- Job: floor, rear wall and front wall of the welded hull of a tracked firefighting robot.
- Datum: the ground under the robot's middle; x forward, y left, z up.
- Two side plates close the hull; their inner faces are at y ±218. A flat rim lies on top at z 399.
- Outer face of the rear wall at x -375. It takes eleven M12 cable glands at z 378, from y -108 to 132, 24 mm apart. A tow eye, 15 mm thick, is joined to it at y 0, from z 162 to 340, and pulls 3 kN rearward.
- Outer face of the front wall at x 470. It takes two 22 mm panel units at y 0, z 370 and y 58, z 360.
- Bulkheads stand on the floor at x 110 and 344; their feet are at z 149. A 26 kg battery stands between them. Six posts, 16 mm across, are joined to the floor to hold battery and electronics.
- Ground clearance at least 130 mm; the front must ride up over a step.
- Hosed down and scraped on kerbs. 100 a year.

Floor and both end walls can be one strip, which leaves no welded seam across the bottom where kerbs scrape. I laser-cut it from 4 mm S235 and fold it three times, with 6 mm inside radii. The strip is 436 mm wide, so it fits between the side plates and is welded along both edges.

The floor's underside lies 145 mm above the ground. From x 370 it rises at 55° to z 290, so a step meets a ramp and not a square corner. Above that the front wall stands upright, which gives the panel units a flat face.

Eleven 12.3 mm holes and two of 22.5 mm are cut in the flat with the outline. They stay high in the walls, away from the folds. Four millimetres leaves enough metal to weld posts and the tow eye to; the wall's stiffness under the 3 kN pull remains to be tested.

CAD program (CadQuery, mm):

```python
"""Hull tub."""

import math

import cadquery as cq

HULL_Y, SIDE_T, TUB_T, TUB_BEND = 226, 8, 4, 6
HULL_REAR, HULL_FRONT, HULL_FLOOR, HULL_TOP = -375, 470, 145, 399
CHIN_X, CHIN_Z = 370, 290
INSIDE_Y = HULL_Y - SIDE_T
HULL_LINE = [(HULL_REAR, HULL_TOP), (HULL_REAR, HULL_FLOOR), (CHIN_X, HULL_FLOOR), (HULL_FRONT, CHIN_Z),
             (HULL_FRONT, HULL_TOP)]
CHIN_ANGLE = math.atan2(CHIN_Z - HULL_FLOOR, HULL_FRONT - CHIN_X)
INNER_LINE = [(HULL_REAR + TUB_T, HULL_TOP), (HULL_REAR + TUB_T, HULL_FLOOR + TUB_T),
              (CHIN_X - TUB_T * math.tan(CHIN_ANGLE / 2), HULL_FLOOR + TUB_T),
              (HULL_FRONT - TUB_T, CHIN_Z + TUB_T * math.tan((math.pi / 2 - CHIN_ANGLE) / 2)),
              (HULL_FRONT - TUB_T, HULL_TOP)]
GLAND_Z = 378
WALL_GLANDS = {name: 24 * k - 108 for k, name in enumerate(
    ["data aerial", "right lamp", "probe", "gas", "monitor", "left lamp", "stop", "pressure", "rear camera",
     "front camera", "video aerial"])}
CHARGE_Y, CHARGE_Z, PANEL_Z = 58, 360, 370  # a charging plug of 40 reaches z 380, and passes under the deck cover, whose lip hangs ahead of this wall down to z 382
PANEL_UNITS = [(0, PANEL_Z), (CHARGE_Y, CHARGE_Z)]


def bent_block(points, radius):
    """A block across the hull under its top, with its lower bends rounded."""
    return (cq.Workplane("XZ").polyline(points).close().extrude(INSIDE_Y, both=True)
            .edges("|Y").edges("not >Z").fillet(radius))


def drills(diameter, x, places):
    """Drills through a wall that starts at x, at each place (y, z)."""
    return cq.Workplane("YZ", origin=(x, 0, 0)).pushPoints(places).circle(diameter / 2).extrude(TUB_T)


result = (
    bent_block(HULL_LINE, TUB_BEND + TUB_T)
    .cut(bent_block(INNER_LINE, TUB_BEND))
    .cut(drills(12.3, HULL_REAR, [(y, GLAND_Z) for y in WALL_GLANDS.values()]))  # glands M12 x 1.5
    .cut(drills(22.5, HULL_FRONT - TUB_T, PANEL_UNITS))  # IEC 60947 panel holes
)
```
